Right side plate of a robot's three-tray rack, touched by guests and wiped daily.

Datum: robot's middle plane, rear post, top tray's underside. Positions are (out, forward, down), mm.
- Posts tapped M4: (187, 0, 2), (187, 226, 2). The front one has a 4 mm steel saddle welded on, flush with its top, 26 wide and from 174 to 226 out, to carry the web.
- Top tray, M4: (153, 49, 0), and at the front post.
- Bottom tray, M4: (195, 125, 299), (195, 290, 299).
- Middle tray's bracket: two 4 mm rivets, forward 118 and 206, 171 down, 229 out. Its screws, (195, 110) and (195, 214), are driven from above.
- Touch key outside: M4 at forward 110 and 170, 81 down; its socket, 8 mm across and 10 long, points inward 18 higher.
- M18 sensor: (138, 237, 28), aimed forward, 20 degrees down.
- Load: two trays, 25 N each, plus up to 240 N from a guest leaning on the bottom tray's front corner, 399 forward.

300 a year.

One bent sheet can do nearly everything here: a channel whose top flange lies on the posts and whose bottom flange carries the lowest tray. I use 2 mm stainless 304, laser-cut, bent and brushed, because it is handled and wiped and paint would chip.

The web leans forward with the trays and narrows to about 152 mm between full-length flanges. A guest on one corner loads it with 290 N, 35 mm inboard: about 106 MPa at the key's holes. The bottom flange sees more and needs a test.

A 32 mm wide tab, folded down from the top flange, aims the sensor, so no separate bracket needs setting. Tray screws go into clinch nuts in 5.4 mm holes, as 2 mm sheet is too thin for an M4 thread. Holes of 10 mm in the top flange let a driver reach the lower trays. The outline is broken 0.3 mm for hands; the nuts' holes stay sharp. Three free corners of the flanges, the top one's at the rear and both of the bottom one's, are cut with a radius of 5 mm, as square ones can scratch a wiping hand.

The model, in CadQuery:

```python
"""Right rack plate. The origin lies on the floor in the robot's middle plane; x points to the robot's left, so that this plate lies at negative x, y to the rear and z up.
The rear post stands at y = -80, and the top tray's underside lies at z = 933."""

import math
import cadquery as cq

CLEAR = {3: 3.4, 4: 4.5, 5: 5.5, 6: 6.6, 8: 9}  # clearance holes, ISO 273 medium
EDGE_BREAK = 0.3  # brushed on to the cut edges of bare sheet that a hand meets
ARM_X = 187
M8_HOLE = 10
TRAYS = {"top": (-237, 933, ((153, -129), (ARM_X, -306))), "middle": (-269, 780, ((195, -190), (195, -294))), "bottom": (-309, 634, ((195, -205), (195, -370)))}
RACK_T, RACK_X, LEDGE_X = 2, 229, 175
RACK_TOP_Y, RACK_TOP_X, RACK_FOOT_Y, RACK_STRIP = (-319, -70), 122, (-381, -130), 16
RACK_WEB_Y = ((-294, -140), (-330, -178))  # the web's front and rear edge, at its top and at its foot
IR_X, IR_Z, IR_TAB, IR_HOLE = 138, 905, (32, 46), 18.3  # M18 barrel
IR_DIP = 20  # the beams cross the heights of the two lower trays, and of a table's top, 0.16 to 0.58 m before the trays get there; they pass over dishes to 80 high
RIVET_PITCH = 88
RIVET_DROP = 18
RIVET_HOLE = 4.1
KEY_Y = -220
KEY_Z = 852
KEY_PITCH = 60
KEY_SOCKET_V, DRIVER_HOLE = 18, 10  # the key's socket above its middle; the way for a driver to the lower trays' screws
CLINCH_HOLE = 5.4
POST_Y = (-80, TRAYS["top"][2][1][1])
RACK_TOP, LEDGE_TOP, RACK_FOOT = (TRAYS[level][1] for level in ("top", "middle", "bottom"))
LEDGE_Y = sum(y for _, y in TRAYS["middle"][2]) / 2
IR_FOLD = RACK_TOP_Y[0] - 4 * RACK_T
IR_PLANE = cq.Plane(
    origin=(0, IR_FOLD + (RACK_TOP - IR_Z) * math.tan(math.radians(IR_DIP)), IR_Z),
    xDir=(1, 0, 0),
    normal=(0, -math.cos(math.radians(IR_DIP)), -math.sin(math.radians(IR_DIP))),
)


def left_rack_blank():
    t, out, foot = RACK_T, RACK_X + RACK_T, RACK_FOOT - RACK_T
    (top_front, top_rear), (low_front, low_rear) = RACK_WEB_Y
    high, low = RACK_TOP - RACK_STRIP, foot + RACK_STRIP
    tip = cq.Vector(IR_X, IR_FOLD, RACK_TOP) - IR_PLANE.yDir * IR_TAB[1]
    inner_tip = tip - IR_PLANE.zDir * t
    inner_fold = IR_FOLD + t * math.tan(math.radians((90 + IR_DIP) / 2))

    channel = (
        cq.Workplane("XZ")
        .polyline([
            (LEDGE_X, foot), (out, foot), (out, RACK_TOP), (RACK_TOP_X, RACK_TOP),
            (RACK_TOP_X, RACK_TOP - t), (RACK_X, RACK_TOP - t), (RACK_X, RACK_FOOT), (LEDGE_X, RACK_FOOT),
        ])
        .close()
        .extrude(500)
        .edges("|Y").filter(lambda e: abs(e.Center().x - RACK_X) < 0.1).fillet(t)
        .edges("|Y and >X").fillet(2 * t)
    )
    side = (
        cq.Workplane("YZ")
        .polyline([
            (RACK_FOOT_Y[0], foot - 9), (RACK_FOOT_Y[1], foot - 9), (RACK_FOOT_Y[1], low), (low_rear, low),
            (top_rear, high), (RACK_TOP_Y[1], high), (RACK_TOP_Y[1], RACK_TOP + 9), (RACK_TOP_Y[0], RACK_TOP + 9),
            (RACK_TOP_Y[0], high), (top_front, high), (low_front, low), (RACK_FOOT_Y[0], low),
        ])
        .close()
        .extrude(out + 1)
        .edges("|X").fillet(6)
    )
    # the tab of the infrared sensor
    tab = (
        cq.Workplane("YZ", origin=(IR_X - IR_TAB[0] / 2, 0, 0))
        .polyline([
            (RACK_TOP_Y[0], RACK_TOP), (IR_FOLD, RACK_TOP), (tip.y, tip.z),
            (inner_tip.y, inner_tip.z), (inner_fold, RACK_TOP - t), (RACK_TOP_Y[0], RACK_TOP - t),
        ])
        .close()
        .extrude(IR_TAB[0])
        .edges(cq.selectors.NearestToPointSelector((IR_X, inner_fold, RACK_TOP - t))).fillet(t)
        .edges("|X and <Y").fillet(2 * t)
        .edges(cq.selectors.ParallelDirSelector(IR_PLANE.zDir)).fillet(6)
    )

    plate = (
        channel.intersect(side)
        .edges("|Z and <X and >Y").fillet(5)  # the tab runs on from the top flange's front corner
        .edges("|Z").filter(lambda e: abs(e.Center().x - LEDGE_X) < 0.1).fillet(5)
        .union(tab)
    )
    plate = plate.copyWorkplane(cq.Workplane(IR_PLANE)).pushPoints([(IR_X, 0)]).hole(IR_HOLE, 2 * t)
    plate = (
        plate.copyWorkplane(cq.Workplane("XY", origin=(0, 0, RACK_TOP)))
        .pushPoints([(ARM_X, y) for y in POST_Y]).hole(CLEAR[4], 2 * t)
        .pushPoints([*TRAYS["middle"][2], TRAYS["bottom"][2][0]]).hole(DRIVER_HOLE, 2 * t)
        .pushPoints([TRAYS["top"][2][0]]).hole(CLINCH_HOLE, 2 * t)
    )
    plate = (
        plate.copyWorkplane(cq.Workplane("XY", origin=(0, 0, RACK_FOOT)))
        .pushPoints(list(TRAYS["bottom"][2])).hole(CLINCH_HOLE, 2 * t)
    )
    return (
        plate.copyWorkplane(cq.Workplane("YZ", origin=(out, 0, 0)))
        .pushPoints([(LEDGE_Y + s * RIVET_PITCH / 2, LEDGE_TOP - RIVET_DROP) for s in (-1, 1)]).hole(RIVET_HOLE, 2 * t)
        .pushPoints([(KEY_Y + s * KEY_PITCH / 2, KEY_Z) for s in (-1, 1)]).hole(CLEAR[4], 2 * t)
        .pushPoints([(KEY_Y, KEY_Z + KEY_SOCKET_V)]).hole(M8_HOLE, 2 * t)
    )


def right_rack_blank():
    return left_rack_blank().mirror("YZ")


blank = right_rack_blank()
t = RACK_T

sides = blank.faces().filter(lambda f: 2 * f.Area() > t * f.outerWire().Length()).vals()
borders = [edge for face in sides for edge in face.outerWire().Edges()]
rims = [edge for edge in borders if sum(edge.isSame(other) for other in borders) == 1]

result = blank.newObject(rims).chamfer(EDGE_BREAK)
```
